Cooling air passes through round openings in the sheet panels of a rig's power pack. Each opening needs a cover that lets air pass and keeps stones out.

- Opening: 180 in diameter, in a flat 4.8 mm panel.
- Fixing points: six M4 threads on a 206 circle, the first 30 degrees from the horizontal.
- Stones larger than 12 must not get through.
- At least a third of the opening should stay free for air.
- It must stand a boot's push of 500 N, and come off with a hand tool for cleaning.
- Space on the panel: 250 in diameter.
- Five per machine, so 150 a year.

Stones set the gaps and air sets how many there are. Slots 10 mm wide stop anything over 12 mm, and seven of them at 20 mm pitch leave 10 mm bars between.

The slots get shorter towards the top and bottom, from 164 to 112 mm, so that they follow the round opening and stay inside it. Together they free about 9,800 mm², or 39 % of the opening.

The disc is 230 mm across, which leaves nearly 10 mm of metal outside the screw holes. Those are 4.5 mm, for M4 screws.

It is laser-cut from 3 mm S235 in one pass, with no bending. A boot covers about four bars, so 500 N bends each to some 160 MPa, below yield. A flat cover is also easy to scrape clean. Paint protects it.

The part in OpenSCAD (millimetres):

```openscad
// Vent cover.

$fn = 360;

T3 = 3.04;
CLEAR_4 = 4.5;  // ISO 273 clearance hole, M4
VENT_D = 230;
VENT_PCD = 206;

module slot(length, width) {
    hull()
        for (x = [-1, 1] * (length - width) / 2)
            translate([x, 0]) circle(d = width);
}

module circle_of(count, pcd, first = 0.5) {
    for (k = [0 : count - 1])
        rotate(360 * (k + first) / count)
            translate([pcd / 2, 0])
                children();
}

linear_extrude(height = T3)
    difference() {
        circle(d = VENT_D);
        circle_of(6, VENT_PCD) circle(d = CLEAR_4);
        for (k = [-3 : 3])
            translate([0, 20 * k])
                slot(2 * round(sqrt(pow(82, 2) - pow(20 * k, 2))), 10);
    }
```
